When a hanging window cleaner moves sideways, cover caps 30 mm high cross its path, and this part must lift a brush arm over them and otherwise let it roll on the glass, on a bought ball castor. The castor has a 15 mm ball, a body 24 mm across and 11.5 mm deep, and a 31 mm rim, from whose underside the ball's tip stands 9.5 mm out; the ball's tip must stand 66 mm out, square to the arm, from the lower of two M4 holes, which lie 26 mm apart along the arm in a flat plate, 12 mm in front of the arm's face, with its axis tilted by 20° toward the arm's free end. It carries 12 N on the ball, tilts by up to 3.3° as the arm swings, works in spray and sun, and 40 are needed a year.

A cap may come from any side, so the castor sits in the top of a cone: 40 mm across at the top, 120 mm at the base and 32 mm high. Its flank rises at 39°. The ball stands 4 mm proud, which puts the rim 36 mm off the glass. At 3.3° of tilt it is still 32 mm off, so a 30 mm cap meets the flank and not the edge.

Cone, castor socket and a tilted mounting web in one piece would need a complicated mould. For 40 a year I sinter it in PA12 and dye it black.

The cone's wall is 2 mm, and it is open behind, so water runs out along the lower flank. The socket has 0.2 mm of play round the castor's body, for glue. Sintering holds such a bore only to about ±0.3 mm, so one drawn at 24.2 mm can come out at 23.9 mm and refuse the 24 mm body. Drawn at 24.4 mm, it comes out between 24.1 and 24.7 mm, and the glue fills what is left.

The web is 5 mm thick. With friction of 0.3 on the flank, a cap pushes sideways with 12 × tan 55° = 17 N. The ball must then climb the last 4 mm onto the cap, and even if it rolls freely, that takes 12 × tan 62° = 23 N, 62 mm out from the bolt holes. If grit jams the ball, friction of 0.3 makes it 12 × tan 79° = 62 N. At the holes that is 3.8 N m, or about 18 MPa; sintered PA12 breaks at about 45 MPa.

The part in CadQuery (millimetres):

```python
"""Skid. A cone round a ball castor. It clears caps 30 high, and keeps the arm off them in a gust. Its web bolts to the flat plate on the arm.

y points from the arm's middle toward the glass, and z runs along the arm from its pivot to its free end; the lower bolt hole lies at y = 22, z = 522.
"""

import math
import cadquery as cq

CLEAR = {3: 3.4, 4: 4.5, 5: 5.5, 6: 6.6, 8: 8.4}
ARM_LEAN = 20
PROFILE = 20
SKID_AT, SKID_D, SKID_TOP, SKID_H, SKID_T, SKID_WEB, SKID_SCREWS = (84, 522), 120, 40, 32, 2, 5, [(22, 522), (22, 548)]  # its flank rises at 39 degrees, and is higher than a cap
CASTOR_D = 24
CASTOR_L = 11.5
CASTOR_RIM = 31
CASTOR_SEAT = 5.5
SIDES = (-1, 1)


def spot(place, *point):
    """A point given in a place's own axes, in this program's axes."""
    return (place * cq.Location(point)).toTuple()[0]


SKID_FACE = cq.Location((0, *SKID_AT), (ARM_LEAN - 90, 0, 0))  # the skid's flat top; z points at the glass

spread, foot = (SKID_D - SKID_TOP) / 2 / SKID_H, [(PROFILE / 2 + 0.5, z + s * 12) for s, (_, z) in zip(SIDES, SKID_SCREWS)]
wall = SKID_T * math.hypot(1, spread)
ridge = [spot(SKID_FACE, 0, s * (SKID_TOP / 2 + spread * deep - wall / 2), -deep) for s, deep in ((-1, SKID_H - 4), (-1, 1), (1, 1), (1, SKID_H - 4))]

rim_r, body_r = CASTOR_RIM / 2 + SKID_T + 0.3, CASTOR_D / 2 + SKID_T
rim_z, body_z = -(CASTOR_SEAT + SKID_T), -(CASTOR_SEAT + CASTOR_L + SKID_T + 0.5)
cone = (
    cq.Workplane("XZ")
    .polyline([
        (0, 0),
        (SKID_TOP / 2, 0),
        (SKID_D / 2, -SKID_H),
        (SKID_D / 2 - wall, -SKID_H),
        (SKID_TOP / 2 + spread * SKID_T - wall, -SKID_T),
        (rim_r, -SKID_T),
        (rim_r, rim_z),
        (body_r, rim_z),
        (body_r, body_z),
        (0, body_z),
    ])
    .close()
    .revolve(360, (0, 0, 0), (0, 1, 0))
)
web = (
    cq.Workplane("YZ")
    .polyline(foot + [(y, z) for _, y, z in ridge])
    .close()
    .pushPoints(SKID_SCREWS)
    .circle(CLEAR[4] / 2)
    .extrude(SKID_WEB / 2, both=True)
)
skid = (
    cq.Workplane(obj=cone.val().moved(SKID_FACE))
    .union(web)
    .copyWorkplane(cq.Workplane(cq.Plane(SKID_FACE)))
    .cboreHole(CASTOR_D + 0.4, CASTOR_RIM + 0.6, CASTOR_SEAT, CASTOR_SEAT + CASTOR_L + 0.5)  # takes the body even if it is sintered 0.3 too narrow
)

result = skid
```
